- The litter drawer of a street sweeper is latched at a cross bar above its rear end. This part holds up one end of that bar.
- Heights are above the ground.
- Drawer side: 2 mm stainless sheet. Above the rim, at 557 mm, it continues only as an upright strip 22.5 mm wide.
- That sheet has M4 rivet nuts at 450 and 730 mm, which stick out about 6.5 mm on the inside, where this part goes.
- Cross bar: 25 mm square stainless tube, centred at 692 mm, butting against this part from the inside.
- A painted panel lies close behind. Stay within 4 mm of the strip's rear edge.
- Load: the latch pulls forward with 300 N at 728 mm, shared between two sides.
- Wet litter, washed out with a hose.
- 400 a year.

Each side takes 150 N at 171 mm above the rim, or 26 N m. The 2 mm strip alone would see about 150 MPa and would twist besides. A 25 × 25 × 2 mm tube with rounded corners has a section modulus of 1.2 cm³, which brings the bending down to 21 MPa. Being closed, it also resists the twist from the cross bar.

The same tube as the bar gives a square butt joint with no coping. Stainless 304 welds to the drawer's sheet and needs no paint where litter is washed out.

The length comes from the rivet nuts. From 480 to 710 mm the post stays clear of both. It overlaps the full drawer side by 77 mm below the rim, so the load enters wide sheet there, and it still covers the whole height of the bar.

It is a straight sawn length with square ends and no holes.

The model, in build123d:

```python
"""Tail post."""

from build123d import *

TAIL_TUBE = 25
TAIL_POST_ZS = (480, 710)
UP, DOWN, FRONT, BACK, LEFT, RIGHT = (Vector(v) for v in ((0, 0, 1), (0, 0, -1), (1, 0, 0), (-1, 0, 0), (0, 1, 0), (0, -1, 0)))
CUT = Mode.SUBTRACT


def outline(corners):
    """A polygon of corners (u, v), or (u, v, radius) where one is rounded."""
    turns_left = sum(a[0] * b[1] - a[1] * b[0] for a, b in zip(corners, [*corners[1:], corners[0]])) > 0
    with BuildSketch() as sketch:
        Polygon(*[c[:2] for c in corners[::1 if turns_left else -1]], align=None)
        for c in corners:
            if len(c) > 2 and c[2]:
                fillet(sketch.vertices().sort_by_distance((c[0], c[1], 0))[0], c[2])
    return sketch.sketch


def rect(u0, u1, v0, v1, r=0):
    return [(u0, v0, r), (u1, v0, r), (u1, v1, r), (u0, v1, r)]


def block(x0, x1, y0, y1, z0, z1, mode=Mode.ADD, r=0):
    """A box between two corners, with upright edges of radius r."""
    return extrude(Plane.XY.offset(min(z0, z1)) * outline(rect(x0, x1, y0, y1, r)), abs(z1 - z0), dir=UP, mode=mode)


def square_tube(size, wall, z0, z1):
    block(-size / 2, size / 2, -size / 2, size / 2, z0, z1, r=wall + 1)
    block(wall - size / 2, size / 2 - wall, wall - size / 2, size / 2 - wall, z0, z1, CUT, r=1)


with BuildPart() as part:
    square_tube(TAIL_TUBE, 2, *TAIL_POST_ZS)

result = part.part
```
